In a toy mouse, rear axle and gear pin lie in U-shaped seats, open upward, in a box's walls. This part closes the box against hair. In mm: x forward, y left, z up from the floor.

- Walls: outside x 15.5 to 49.5, y ±18.8; tops at z 14.1 behind x 28, z 24.3 ahead. Seats for the motor's bosses rise higher, to z 29: x 30.9 to 44.1 in the left wall, x 33.5 to 41.9 in the inner one.
- Hold down the 2 mm axle (x 26.5, z 13) and pin (x 30.6, z 23.2), the pin also at an inner wall, y -9.3 to -8.
- Gears reach 8.9 round the axle, 7.4 round the pin.
- Hold the motor, y -7.8 to 17.2, by its flat top, z 36.5. Its 10 mm end boss (x 37.5, z 29) and tags, up to z 35, pass out leftward.
- Bosses, 4.8 across, for 2.3 screws: (12.2, ±12.5), top z 16.7; (52.8, 0), top z 26.9.
- Carry a 1 mm aerial wire high, below z 50.
- The 108 g mouse falls 850 mm onto its wheels. 200,000 a year.

One moulded hood does all the holding, so the axle needs no separate bearing caps. It is ABS, 1.2 mm thick, and its lower edge follows the step of the walls: level with the top of the axle's seats at the rear and of the pin's seats ahead.

- A finger from the roof closes the pin's seat in the inner wall.
- Two ribs end at z 36.5 and keep the motor down.
- A window, 13.2 mm wide at the top and 14.5 mm at the lower edge, straddles the seat in the left wall and lets out the end boss and tags. Its sides slant, so the mould halves can shut off there without a slide.

In a fall the axle pushes the cover up, and three screws hold it. Each screw cup is therefore tied to the hood over its full 7.2 mm and by two gussets 9 mm high. The rear cups fit their bosses with 0.15 mm of play and locate the cover; the front one has 0.3 mm.

Four forks rise 9 mm from the roof. Their 0.9 mm slots pinch the aerial without glue.

The part in CadQuery (millimetres):

```python
"""Gearbox cover. Closes the saddles of axle and gear pin, holds the motor down and carries the aerial."""

import math
import cadquery as cq

DRAFT = 0.6
WALL = 1.2
CLEAR_D = 2.7
BOSS_D = 4.8
POST_D = 7.2
SEAT_PLAY = 0.3
SHUT_OFF = 3.2
AXLE_X = 26.5
WHEEL_D = 26
AXLE_Z = WHEEL_D / 2
SADDLE_D = 2.2
MODULE, PINION_Z, WHEEL_Z, SMALL_Z, AXLE_GEAR_Z = 0.5, 8, 28, 10, 34
PIN_ANGLE, MOTOR_ANGLE = 68, 40  # slopes of the two lines of centres
PIN_X = AXLE_X + MODULE * (SMALL_Z + AXLE_GEAR_Z) / 2 * math.cos(math.radians(PIN_ANGLE))
PIN_Z = AXLE_Z + MODULE * (SMALL_Z + AXLE_GEAR_Z) / 2 * math.sin(math.radians(PIN_ANGLE))
MOTOR_X = PIN_X + MODULE * (PINION_Z + WHEEL_Z) / 2 * math.cos(math.radians(MOTOR_ANGLE))
MOTOR_Z = PIN_Z + MODULE * (PINION_Z + WHEEL_Z) / 2 * math.sin(math.radians(MOTOR_ANGLE))
MOTOR_Y = -7.8
MOTOR_FLATS = 15
MOTOR_TAG = (2.2, 5.8, 3.8)
BOX_X = (15.5, 49.5)
BOX_Y = 18.8
MID_WALL_Y = (-9.35, -7.95)
LOW_STEP_Z, HIGH_STEP_Z, STEP_X = AXLE_Z + SADDLE_D / 2, PIN_Z + SADDLE_D / 2, (AXLE_X + 1.35, AXLE_X + 1.95)
COVER_TOP_Z, COVER_SLOPE, COVER_CUP_H = MOTOR_Z + MOTOR_FLATS / 2 + 1.8, 11, 2.6
COVER_SCREWS = [(12.2, 12.5, LOW_STEP_Z), (12.2, -12.5, LOW_STEP_Z), (52.8, 0, HIGH_STEP_Z)]
GUSSET_T, GUSSET_H = 1, 9
CRADLE_Y, END_SADDLE_W = (MOTOR_Y + 3, MOTOR_Y + 20), 13.2
MAST_X, MAST_Y, MAST_H, MAST_SLOT = (29, 46), 12, 9, (0.9, 2.5)  # four forks on the cover pinch the aerial: the slot's width and depth
SIDES = (1, -1)


def slope(degrees):
    return math.tan(math.radians(degrees))


def block(xs, ys, root, tip, draft=DRAFT):
    """A drafted block that has these sizes at its tip and widens toward its root."""
    more, way = abs(tip - root) * slope(draft), math.copysign(1, tip - root)
    length, width = abs(xs[1] - xs[0]), abs(ys[1] - ys[0])
    corner = cq.Plane(
        origin=(min(xs) - more, sum(ys) / 2 + way * (width / 2 + more), root),
        xDir=(1, 0, 0),
        normal=(0, -way, 0),
    )
    return cq.Workplane(corner).wedge(
        length + 2 * more, abs(tip - root), width + 2 * more,
        more, more, length + more, width + more,
        centered=False,
    )


def post(at, d, root, tip, draft=DRAFT):
    """A drafted boss or core pin that has this diameter at its tip."""
    height = abs(tip - root)
    foot, way = cq.Vector(at[0], at[1], root), cq.Vector(0, 0, tip - root)
    if not draft:
        return cq.Workplane(obj=cq.Solid.makeCylinder(d / 2, height, foot, way))
    return cq.Workplane(obj=cq.Solid.makeCone(d / 2 + height * slope(draft), d / 2, height, foot, way))


def prism(corners, ys):
    """An outline in x and z, drawn across from one y to the other."""
    return (
        cq.Workplane("XZ", origin=(0, max(ys), 0))
        .polyline(corners)
        .close()
        .extrude(max(ys) - min(ys))
    )


def about(middle, size):
    return middle - size / 2, middle + size / 2


def above_steps(lift=0):
    """All that lies above the stepped face on which the gearbox cover sits."""
    return prism([(-30, LOW_STEP_Z + lift), (STEP_X[0] - lift, LOW_STEP_Z + lift), (STEP_X[1] - lift, HIGH_STEP_Z + lift), (100, HIGH_STEP_Z + lift), (100, 90), (-30, 90)], (-60, 60))


def cover_hood(inset=0):
    """The outside of the gearbox cover; with an inset, the room under it."""
    x0, x1, top = BOX_X[0] + 0.4 + inset, BOX_X[1] - 0.2 - inset, COVER_TOP_Z - inset
    return (
        block((x0, x1), about(0, 2 * (BOX_Y - 0.15 - inset)), LOW_STEP_Z - 2, top)
        .faces(">Z")
        .edges("<X")
        .chamfer(COVER_SLOPE - 0.6 * inset)
    )


def cover_window():
    """The way by which the motor's end boss and tags leave the cover; the wall round it stands 0.3 mm off the end cap and limits the motor's play."""
    return block(about(MOTOR_X, END_SADDLE_W), (BOX_Y - 2.5, BOX_Y + 2), HIGH_STEP_Z - 1, MOTOR_Z + MOTOR_TAG[1] + 1.4, SHUT_OFF)


def cover_lug(x, y, z):
    """A screw cup, tied to the hood over its whole width and by two gussets."""
    wall, top = (BOX_X[0] + 0.9 if x < BOX_X[0] else BOX_X[1] - 0.7), z + COVER_CUP_H + WALL
    out = math.copysign(1, x - wall)
    web = prism([(wall, top - 1), (x + out * 1.2, top - 1), (x + out * 1.2, top), (wall, top + GUSSET_H)], about(y, 2 * POST_D))
    lug = post((x, y), POST_D, z, top).union(block((x, wall), about(y, POST_D), z, top))
    for side in SIDES:
        gusset = block((x, wall), about(y + side * (POST_D - GUSSET_T - 0.1) / 2, GUSSET_T - 0.15), top - 1, top + GUSSET_H)
        lug = lug.union(web.intersect(gusset))
    return lug


roof, mast_top = COVER_TOP_Z - WALL + 0.1, COVER_TOP_Z + MAST_H
masts = [(x, side * MAST_Y) for x in MAST_X for side in SIDES]

cover = cover_hood()
for screw in COVER_SCREWS:
    cover = cover.union(cover_lug(*screw))
cover = cover.cut(cover_hood(WALL))
cover = cover.union(block(about(PIN_X, 3), (MID_WALL_Y[0] + 0.1, MID_WALL_Y[1] - 0.2), roof, HIGH_STEP_Z))
for y in CRADLE_Y:
    cover = cover.union(block(about(MOTOR_X, 10), about(y, 1), roof, MOTOR_Z + MOTOR_FLATS / 2))
for x, y in masts:
    cover = cover.union(block(about(x, WALL), about(y, MAST_SLOT[0] + 2 * WALL), COVER_TOP_Z - 0.1, mast_top))
    cover = cover.cut(block(about(x, 3), about(y, MAST_SLOT[0]), mast_top + 1, mast_top - MAST_SLOT[1]))
cover = cover.intersect(above_steps(0.02)).cut(cover_window())
for x, y, z in COVER_SCREWS:
    play = 0.15 if x < BOX_X[0] else SEAT_PLAY  # the rear cups locate the cover
    cover = cover.cut(post((x, y), BOSS_D + play, z - 1, z + COVER_CUP_H, 2))
    cover = cover.cut(post((x, y), CLEAR_D, z, z + COVER_CUP_H + WALL, 0))

result = cover
```
